- The palm squeezes this lever to drive the needle of a hand-held suture passer.
- Positions are from the hinge centre, lever at rest; x forward, y up, mm.
- Hinge: 3 mm pin, fixed in the lever, through a 3.1 mm thick tongue on the handle. The lever turns 14° forward.
- Needle hub: 3 mm thick, snapped from above onto a 2 mm cross pin at (-6, 87.5); it reaches 2.5 mm below the pin's centre.
- Stop link: 3 mm thick and 6.6 mm deep, leading forward from a 2 mm pin at (-9.5, 65.5).
- Return spring: 5.5 mm across, on a guide with a 5.6 mm head, seated at (-21, 37.2) and pointing forward and 15° down; 32 N at rest, 67 N squeezed.
- Palm load: 100 N anywhere up to the top, held by the stop link.
- Wet use, washing, steam at 134 °C.
- Quantity: 1,500 a year.

Three flat neighbours sit inside the lever's thickness, so it is 8 mm plate with 3.2 mm slots: a fork at the foot, a recess for the link and an open-topped slot for the hub. Each slot leaves cheeks of 2.4 mm. The hub slot's floor lies 5 mm under the drive pin, clear of the hub.

With 100 N at the top, about 27 mm above the stop link, the cheeks at the recess see 2,700 N mm on roughly 66 mm³, or 40 MPa. Soft 304 carries that, and it lets the drive and link pins be welded in. The hinge hole is 2.98 mm, a press fit for a hardened pin.

The spring's pocket is 6 mm wide, which leaves 1 mm of wall on each side.

The blank is laser cut and milled on both sides. A 32 mm disc cutter makes all three slots, and the pocket is drilled in a jig. The cutter needs a 6 mm neck where it passes the cheek: the fork is 12.5 mm deep, which brings the cutter's centre within 3.5 mm of the foot, and a stock saw's 8 mm arbor would strike it. Edges are rounded to 1 mm for the palm.

The model, in FreeCAD:

```python
"""Palm lever."""

from math import cos, radians, sin, tan
import FreeCAD as App
import Part
from FreeCAD import Vector

HANDLE_T = 8
EDGE_R = 1
SLOT_W = 3.2
LARGE_SAW_D = 32
PIN_D = 2
HINGE_D = 3
HINGE_PRESS = 0.02
DRILL_POINT = 118
HINGE = Vector(-86, -84.5, 0)
LEVER = [(6, 93, 9), (-19, 92.5, 60), (-32.5, 91, 3), (-31.5, 84, 3.5), (-9.5, 82.5, 8), (-27, 34, 145),
         (-26, -8.5, 11.5), (5.5, -4.5, 4.5), (4.5, 4.5, 4.5), (-14.5, 5, 4.5), (-14.5, 44, 160)]
DRIVE_PIN = (-6, 87.5)
LINK_PIVOT = (-9.5, 65.5)
FORK_SLOT = [(8.5, -8), (8.5, 1)]
LINK_RECESS = [(0.2, 57.8)]
HUB_SLOT = [(8, 98.5), (-10.5, 98.5)]
SPRING_FROM = Vector(-107, -47.3, 0)
SPRING_ANGLE = -15
LEVER_POCKET_D, POCKET_DEPTH = 6, 11


def polar(length, angle):
    return Vector(length * cos(radians(angle)), length * sin(radians(angle)), 0)


def point_depth(d):
    """The height of a drill's point."""
    return d / 2 / tan(radians(DRILL_POINT / 2))


def along(at, angle):
    """A place whose z axis lies in the middle plane, at that angle."""
    up, normal = Vector(0, 0, 1), polar(1, angle)
    return App.Placement(at, App.Rotation(up, normal.cross(up), normal, "ZXY"))


def rounded(before, corner, after):
    """The start, middle and end of the arc that rounds a corner."""
    at, r = Vector(*corner[:2], 0), corner[2]
    back = (Vector(*before[:2], 0) - at).normalize()
    ahead = (Vector(*after[:2], 0) - at).normalize()
    inward = (back + ahead).normalize()
    half = back.getAngle(ahead) / 2
    return at + back * (r / tan(half)), at + inward * (r / sin(half) - r), at + ahead * (r / tan(half))


def outline(corners):
    """The outline of straight sides and rounded corners."""
    arcs = [rounded(corners[i - 1], corners[i], corners[(i + 1) % len(corners)]) for i in range(len(corners))]
    edges = []
    for i, (start, middle, end) in enumerate(arcs):
        edges.append(Part.Arc(start, middle, end).toShape())
        edges.append(Part.LineSegment(end, arcs[(i + 1) % len(arcs)][0]).toShape())
    return Part.Face(Part.Wire(edges))


def swept(path, width):
    """The slot that a circle covers between two points."""
    a, b = (Vector(*p, 0) for p in path)
    ahead = (b - a).normalize() * (width / 2)
    right = Vector(ahead.y, -ahead.x, 0)
    return Part.Face(Part.Wire([
        Part.LineSegment(a + right, b + right).toShape(),
        Part.Arc(b + right, b + ahead, b - right).toShape(),
        Part.LineSegment(b - right, a - right).toShape(),
        Part.Arc(a - right, a - ahead, a + right).toShape(),
    ]))


def plate(face, thickness):
    """A face thickened evenly about the middle plane."""
    return face.translated(Vector(0, 0, -thickness / 2)).extrude(Vector(0, 0, thickness))


def disc(at, d, thickness):
    """A cylinder centred on the middle plane."""
    return Part.makeCylinder(d / 2, thickness, Vector(*at, -thickness / 2))


def drilled(d, depth):
    """A blind hole with the drill's point: its floor on z = 0, its mouth toward +z."""
    point = Part.makeCone(0, d / 2, point_depth(d), Vector(0, 0, -point_depth(d)))
    return Part.makeCylinder(d / 2, depth).fuse(point)


lever = plate(outline(LEVER), HANDLE_T)
lever = lever.makeFillet(EDGE_R, [e for e in lever.Edges if e.BoundBox.ZLength < HANDLE_T / 2])

for path in (FORK_SLOT, HUB_SLOT):
    lever = lever.cut(plate(swept(path, LARGE_SAW_D), SLOT_W))
for at in LINK_RECESS:
    lever = lever.cut(disc(at, LARGE_SAW_D, SLOT_W))

for at in (DRIVE_PIN, LINK_PIVOT):
    lever = lever.cut(disc(at, PIN_D, 2 * HANDLE_T))
lever = lever.cut(disc((0, 0), HINGE_D - HINGE_PRESS, 2 * HANDLE_T))

pocket = drilled(LEVER_POCKET_D, POCKET_DEPTH)
pocket.Placement = along(SPRING_FROM - HINGE, SPRING_ANGLE)
result = lever.cut(pocket).removeSplitter()
Part.show(result)
```
